At the muzzle of an air-powered toy, a rubber ring holds a foam ball until pressure pushes it out. This part carries the ring on the barrel. Datum: the barrel's front end, forward positive.

- Barrel: PVC, 33 ± 0.2 mm outside, 30 mm bore; an airtight joint for life.
- Ball: 28 ± 0.5 mm, to be centred behind the ring.
- Ring: silicone rim of 38 to 42 mm diameter, 5.2 mm wide when free, squeezed to 4.4 mm and centred at 13.2 mm. Its lip, 3 mm thick at the root, reaches in to a 22 mm hole and folds backward as a ball is loaded.
- Collar: stops at 15.4 mm. Its skirt has a 46.6 mm bore with a 47.5 mm groove that ends at 9.5 mm, behind which it must catch.
- Housing: leaves a 37 mm bore from 9 mm ahead to 12 mm behind the datum.
- Load: 225 N forward through the collar.
- 200,000 a year.

The piece is a dish with a socket behind it, injection moulded in ABS along the axis.

The socket reaches 12 mm over the barrel, with 0.15 mm a side for cement. That gives about 1,240 mm², so even the full 225 N makes only 0.18 MPa. An inner shoulder stops the barrel.

In front, a channel takes the ring's rim, and a small bead hooks behind the rim's inner edge so that the lip cannot drag it inward. Behind the lip the dish narrows as a cone from 35 mm, which gives the lip room to fold. The rounded throat is 29.2 mm: it clears a 28.5 mm ball and centres it.

The outer rim rises to a 47.3 mm barb, 0.35 mm a side over the collar's bore, and falls off at 45° behind. The mould parts at the barb's crest and in the throat. A small flat on the rim keeps the gate's scar out of the collar's way.

CAD program (FreeCAD, mm):

```python
"""Ring seat. The axis is x, which points backward; the barrel's front end, the brief's datum, lies at x = 17."""

import math

import FreeCAD as App
import Part
from FreeCAD import Vector

BALL_D = 28  # standard 28 mm refill ball, of 25 to 35 Asker C (0.5 to 1 MPa)
WALL = 2
DRAFT = 0.6
PLAY = 0.15
BOND = 0.15
BARREL_X = 17
BARREL_R = 16.5
TUBE_WALL = 1.5
BARREL_BORE = BARREL_R - TUBE_WALL
SQUEEZE = 0.4
NECK_R = 18.5
COLLAR_BORE, MOUTH_R, SEAT_END, GATE_FLAT = 23.3, 17.5, 29, 23.1  # the mouth leaves the lip room to fold round a ball
BARB, BARB_X = 0.35, 7.5  # the collar snaps over this rim of the seat
RING_X, RING_W, RING_R, RING_ROOT = 3.8, 4.4, 21, 19  # middle and fitted width of the muzzle ring's rim
RING_WEB = 3
RING_FRONT, RING_BACK = RING_X - RING_W / 2, RING_X + RING_W / 2
THROAT_R = BALL_D / 2 + 0.5  # clear of the largest ball, which it centres behind the ring
HOOD_X = 8


def profile(corners):
    """A face through corners (x, y) or (x, y, fillet radius); the first corner is sharp."""
    points = [Vector(corner[0], corner[1], 0) for corner in corners]
    edges, start = [], points[0]
    for i in range(1, len(corners)):
        point = points[i]
        if len(corners[i]) == 3:
            radius = corners[i][2]
            back = (points[i - 1] - point).normalize()
            ahead = (points[(i + 1) % len(points)] - point).normalize()
            half = back.getAngle(ahead) / 2
            setback = radius / math.tan(half)
            first, last = point + back * setback, point + ahead * setback
            middle = point + (back + ahead).normalize() * (radius / math.sin(half) - radius)
            edges.append(Part.LineSegment(start, first).toShape())
            edges.append(Part.Arc(first, middle, last).toShape())
            start = last
        else:
            edges.append(Part.LineSegment(start, point).toShape())
            start = point
    edges.append(Part.LineSegment(start, points[0]).toShape())
    return Part.Face(Part.Wire(edges))


def turned(*corners):
    """A section of corners (x, radius), revolved about the axis."""
    return profile(corners).revolve(Vector(0, 0, 0), Vector(1, 0, 0), 360)


bead, crest = RING_X + RING_WEB / 2 + PLAY, COLLAR_BORE + BARB
# a barbed dish with a channel for the muzzle ring, a cone that the lip folds into, and the barrel's socket
body = turned((RING_FRONT, 0), (RING_FRONT, COLLAR_BORE - PLAY), (BARB_X, crest), (HOOD_X, crest + BARB_X - HOOD_X), (HOOD_X, NECK_R - PLAY),
              (SEAT_END, NECK_R - 0.4), (SEAT_END, 0))
bore = turned((RING_FRONT, 0), (RING_FRONT, RING_R + 0.95), (RING_BACK, RING_R + 0.85), (RING_BACK, RING_ROOT - SQUEEZE), (bead, RING_ROOT - SQUEEZE),
              (bead, MOUTH_R, 0.5), (BARREL_X - 2 * WALL, BARREL_R - 0.5, 3), (BARREL_X - 1, THROAT_R, 1), (BARREL_X, BARREL_BORE),
              (BARREL_X, BARREL_R + BOND), (SEAT_END, BARREL_R + BOND + 0.12), (SEAT_END, 0))
flat = Part.makeBox(60, 60, 5, Vector(-30, -30, -5))  # a flat takes the gate's scar
flat.Placement = App.Placement(Vector(BARB_X, 0, -GATE_FLAT), App.Rotation(Vector(0, 1, 0), DRAFT))

result = body.cut(bore).cut(flat)
Part.show(result)
```
